- Needed: the bearing pin for a plastic cam in a pull starter, clamped by an M5 screw. 50,000 a year.
- Datum: the head of a brass insert, sunk 4 mm deep in a plastic post. The hole round it is 8.05 mm wide.
- The cam's bore is 8.2 mm and runs from 4.2 to 10.3 mm above the datum.
- The cam must not lift off, yet must keep 0.2 to 0.5 mm of end float with the screw tight.
- Above its bore the cam is open to 12 mm diameter. The screw's head is 8.5 mm.
- Side load: 320 N, acting 13.2 mm above the datum.
- Screw torque 2.5 N m, which is about 2,500 N of clamp force.
- Damp and dusty.

The clamp force must pass through metal, or the plastic would creep and the cam would bind. The sleeve therefore stands on the insert and carries the screw's head itself.

It is 8 mm outside with a 5.3 mm bore. Where it leaves the post, the side load bends it with 320 × 9.2 = 2,940 N mm, or 72 MPa. The clamp adds 2,500 / 28 = 89 MPa. Soft cold-heading steel carries both.

The length under the flange is 10.7 mm, which leaves the cam 0.4 mm of float. The flange is 11 mm across and 1 mm thick: it overlaps the cam's bore by 1.4 mm a side and clears the opening above.

The shape has no undercut, so it can be cold headed and pierced with almost no waste. Zinc plating keeps off rust.

The model, in OpenSCAD:

```openscad
// Pivot sleeve. The post takes its side load, and the screw clamps it on the insert, metal to metal. The cam stays free under its flange.

$fn = 96;

END_FLOAT = 0.4;
POST_Z = 20.8;
SPIGOT_L = 4;
ARBOR_Z = 21;
JOURNAL_L = 6.1;
SLEEVE_FLANGE_D = 11;
SLEEVE_FLANGE_T = 1;
SLEEVE_Z = POST_Z - SPIGOT_L;
SLEEVE_D = 8;
SLEEVE_BORE = 5.3;
SLEEVE_L = ARBOR_Z + JOURNAL_L + END_FLOAT - SLEEVE_Z;

eps = 0.01;

module sleeve() {
    difference() {
        union() {
            cylinder(d = SLEEVE_D, h = SLEEVE_L + SLEEVE_FLANGE_T / 2);
            translate([0, 0, SLEEVE_L])
                cylinder(d = SLEEVE_FLANGE_D, h = SLEEVE_FLANGE_T);
        }
        translate([0, 0, -eps])
            cylinder(d = SLEEVE_BORE, h = SLEEVE_L + SLEEVE_FLANGE_T + 2 * eps);
    }
}

sleeve();
```
